Cooling air for the electric machines in a tracked mulcher travels through flexible hoses of 60 mm bore, and this piece joins a hose end to a steel sheet. Three go into a 3 mm bulkhead and two into 1.5 mm motor cowls; on the bulkhead's far side an 80 mm fan lies flat over two of the three, so nothing may stand proud there. Each fan delivers 70 m³/h against 120 Pa, each hose is held by a 9 mm band clip, and we need 500 a year.

A plain length of tube does the whole job. Its outside is 60 mm, so the hose slips straight on. The 2 mm wall leaves a 56 mm bore: 70 m³/h through 2,463 mm² is 7.9 m/s, a dynamic pressure of about 37 Pa, well inside the fan's 120.

It is sawn from S235 tube, which welds readily to the sheets. Set flush with the fan's side of the bulkhead, its 26 mm length leaves 23 mm for the hose, and 24.5 mm on a cowl. Both take the 9 mm clip with room to spare. I add no bead or flange: either would need a second operation, and the clip holds a hose at this low pressure. One length serves all five places.

The model, in OpenSCAD:

```openscad
// Duct spigot.

$fn = 96;

w = 60;
wall = 2;
length = 26;

eps = 0.01;

// A length of round tube, along z about its middle.
module tube(w, wall, length) {
    difference() {
        cylinder(h = length, d = w, center = true);
        cylinder(h = length + 2 * eps, d = w - 2 * wall, center = true);
    }
}

tube(w, wall, length);
```
